- Throwaway container for a first-aid kit, slung under a quadcopter. The loaded craft, 1.35 kg, also lands and stands on it.
- Contents: 250 g, up to 1.4 litres. The largest item is a roll 70 mm across and 135 mm long. The kit must come out while the craft stands.
- Datum: centre of the box's top face, x forward.
- Two hook-and-loop straps, 10 x 1.2 mm, come down through frame slots centred on y = ±22.5, at x = -59 and x = 68, and pass under the top from inside. At each strap a foam pad under the frame, 16 x 38 x 2 mm and centred on y = 0, bears on the top.
- In a hard climb the contents weigh 5 N.
- Room: 290 x 290 mm between the legs, 150 mm down.
- Dry weather. It must cost very little; 1,000 a year with new craft.

It is used once and stays dry, so card is enough: one 1 mm blank, cut and creased on a steel-rule die, folded and glued.

The box is 160 x 100 x 111 mm outside and holds about 1.6 litres. It opens at one end, because the top is against the frame and the bottom on the ground. The door is the last panel of the wall strip and swings on its crease. Flaps of 16 to 19 mm stiffen the other three sides of the opening and leave 80 x 79 mm, enough for the roll.

The flaps at the door are set back 3 mm. That leaves room for two 1 mm hook-and-loop strips, so the door shuts flat.

Four slots, 11 x 3.5 mm, let the straps loop under the top, and the load hangs on a wide band of card, about 3.5 N per strap with the box's own weight. How many landings the walls take has to be tested.

CAD program (CadQuery, mm):

```python
"""Box. z = 0 is its underside, 111 mm below the brief's datum; x is forward. One blank of card: right, front, left and the door in a row; top and bottom fold from the right wall, are glued by their flaps, and are stiffened by a flap at the door."""

import cadquery as cq

BOX_L, BOX_W, BOX_H = 160, 100, 111
CARD, FOLD_R, FLAP = 1, 1.5, 16  # card, inside radius of a fold and flap width
STRIP_T = 1
BOX_STRAP_XS = (-59, 68)
BOX_SLOT = (11, 3.5)
DOOR_FLAP_Y = -30  # the flaps that stiffen top and floor at the door begin beside the wall's flap
TAB_SLOT_AT = (69, 22.5)
FOLD = FOLD_R + CARD
DOOR_GAP = CARD + 2 * STRIP_T
LAP = FOLD + 0.5  # how far a flap that lies inside stays from the corners


def folded(points, plane, offset):
    """A strip of card whose outside follows points, turning left at each fold."""
    outside = [cq.Vector(*p) for p in points]
    way = [(b - a).normalized() for a, b in zip(outside, outside[1:])]
    left = [cq.Vector(-w.y, w.x) * CARD for w in way]
    shifts = [left[0], *(a + b for a, b in zip(left, left[1:])), left[-1]]
    inside = [p + shift for p, shift in zip(outside, shifts)]
    folds = range(1, len(points) - 1)

    strip = cq.Workplane(plane).workplane(offset=offset).moveTo(*points[0])
    for i in folds:
        start, end = outside[i] - way[i - 1] * FOLD, outside[i] + way[i] * FOLD
        strip = strip.lineTo(start.x, start.y).tangentArcPoint((end.x, end.y), relative=False)
    strip = strip.lineTo(*points[-1]).lineTo(inside[-1].x, inside[-1].y)
    for i in reversed(folds):
        start, end = inside[i] + way[i] * FOLD_R, inside[i] - way[i - 1] * FOLD_R
        strip = strip.lineTo(start.x, start.y).tangentArcPoint((end.x, end.y), relative=False)
    return strip.lineTo(inside[0].x, inside[0].y).close()


x, y, inner = BOX_L / 2, BOX_W / 2, BOX_W / 2 - CARD
lid_left, lid_right = -x + DOOR_GAP + FOLD, x - CARD - FOLD

walls = [(-x + DOOR_GAP, -y + FLAP + FOLD), (-x + DOOR_GAP, -y), (x, -y), (x, y), (-x, y), (-x, -y + 1)]
box = folded(walls, "XY", FOLD).extrude(BOX_H - 2 * FOLD)

lids = [(inner, BOX_H - FLAP), (inner, BOX_H), (-y, BOX_H), (-y, 0), (inner, 0), (inner, FLAP)]
box = box.union(folded(lids, "YZ", lid_left).extrude(lid_right - lid_left))

for flap in (
    [(lid_left, 0), (x - CARD, 0), (x - CARD, FLAP)],
    [(x - CARD, BOX_H - FLAP), (x - CARD, BOX_H), (lid_left, BOX_H)],
):
    box = box.union(folded(flap, "XZ", y - LAP).extrude(-(BOX_W - 2 * LAP - CARD)))

for flap in (
    [(-x + DOOR_GAP, FLAP), (-x + DOOR_GAP, 0), (lid_right, 0)],
    [(lid_right, BOX_H), (-x + DOOR_GAP, BOX_H), (-x + DOOR_GAP, BOX_H - FLAP)],
):
    box = box.union(folded(flap, "XZ", -DOOR_FLAP_Y).extrude(-(y - LAP - CARD - DOOR_FLAP_Y)))

slots = (
    cq.Workplane("XY")
    .workplane(offset=BOX_H)
    .pushPoints([(strap, side * TAB_SLOT_AT[1]) for strap in BOX_STRAP_XS for side in (-1, 1)])
    .rect(*BOX_SLOT)
    .extrude(-CARD)
)

result = box.cut(slots)
```
